At each end of a 2.6 m beam a toothed belt turns round a pulley held in an open fork, and fingers must be kept out of the nip from the front and the end. Measured from the fork's front face, its end face and the belt's mid-height: the pulley's axis is 12 mm back and 14 mm in from the end, its flanges are 26 mm across, and the fork is 24.5 mm long. The end face has M3 threads 34 mm back, 10 mm above and below mid-height. On the right-hand fork a tensioning screw must be reached with a 2.5 mm key through the end, 36 mm back and 3 mm below mid-height. That fork is open from 10.5 mm below mid-height to 10.5 mm above it. The left fork is the mirror image, but open to 18 mm above mid-height and without the tensioning screw. A hand may push with 50 N. We need 400 a year.

An L of 1.2 mm steel sheet covers both open sides with one bend: a 24.5 mm leg in front of the pulley and a longer one on the fork's end face, where two M3 screws hold it. It is 30 mm high, which hides the right fork's whole opening; on the left a 3 mm slit stays open above it, too narrow for a finger.

The flanges stand about 1 mm proud of the fork's front. The cover's inside is 3 mm in front of the fork, so 2 mm stays free. A 50 N push at the free edge bends the two 30 mm wide legs by 1.5 mm at most, so the cover can't reach the pulley. Aluminium of this thickness would bend three times as far.

The screw holes lie evenly about the belt's mid-height, so the same piece, turned over, fits the left end. One part number then covers all 400. A 4 mm hole lets the key through to the tensioning screw; on the left it has no use.

CAD program (build123d, mm):

```python
"""Pulley cover, as it sits on the right-hand fork.

x runs from the fork's inner end to its end face at 24.5; y runs back from the beam's front, with the fork's front face at -8;
z runs up from the floor, with the belt's mid-height at 237.
"""

from functools import cache
from build123d import *

CLEAR = {3: 3.4, 4: 4.5, 5: 5.5, 6: 6.6}
THIN = 1.2
BELT_Z = 237
FORK_L = 24.5
TENSION_AT = (28, 234)
KEY_HOLE_D = 4
PULLEY_COVER_Y, PULLEY_COVER_H, PULLEY_COVER_SCREWS = (-11, 33), 30, [(26, BELT_Z + s * 10) for s in (-1, 1)]


def side(x):
    """Sketches in y and z, facing right."""
    return Plane.YZ.offset(x)


def level(z):
    """Sketches in x and y, facing up."""
    return Plane.XY.offset(z)


def on(plane, points, way=1):
    """Places on a plane, facing along its normal or against it."""
    return [plane.location * Pos(*p) * Rot(0 if way > 0 else 180, 0, 0) for p in points]


def outline(plane, corners):
    """A polygon; a corner's third number is its radius."""
    with BuildSketch(plane) as sketch:
        Polygon(*(c[:2] for c in corners), align=None)
        for u, v, *radius in corners:
            if radius:
                fillet(sketch.vertices().sort_by_distance((u, v, 0))[0], *radius)
    return sketch.sketch


def bent(plane, path, t, hand=1):
    """The section of a sheet bent along a path; the metal lies left of the path, or right for hand = -1."""
    points = [Vector(*p) for p in path]
    ways = [(b - a).normalized() for a, b in zip(points, points[1:])]
    near, far = [], []
    for point, a, b in zip(points, ways[:1] + ways, ways + ways[-1:]):
        other = point + Vector(-a.Y - b.Y, a.X + b.X) * (hand * t / (1 + a.dot(b)))
        turn = hand * a.cross(b).Z
        radii = ([2 * t], [t]) if turn > 1e-6 else ([t], [2 * t]) if turn < -1e-6 else ([], [])
        near.append((point.X, point.Y, *radii[0]))
        far.append((other.X, other.Y, *radii[1]))
    return outline(plane, near + far[::-1])


def holes(plane, points, d, depth):
    """Holes from a face."""
    with Locations(*on(plane, points)):
        Hole(d / 2, depth)


@cache
def make_pulley_cover():
    """Keeps fingers out of the belt's nip; turned over, it fits the other end too."""
    far, (fore, aft) = FORK_L, PULLEY_COVER_Y
    with BuildPart() as part:
        extrude(bent(level(BELT_Z), [(0, fore), (far, fore), (far, aft)], THIN, -1), PULLEY_COVER_H / 2, both=True)
        holes(side(far), PULLEY_COVER_SCREWS, CLEAR[3], THIN)
        holes(side(far), [TENSION_AT], KEY_HOLE_D, THIN)
    return part.part


result = make_pulley_cover()
```
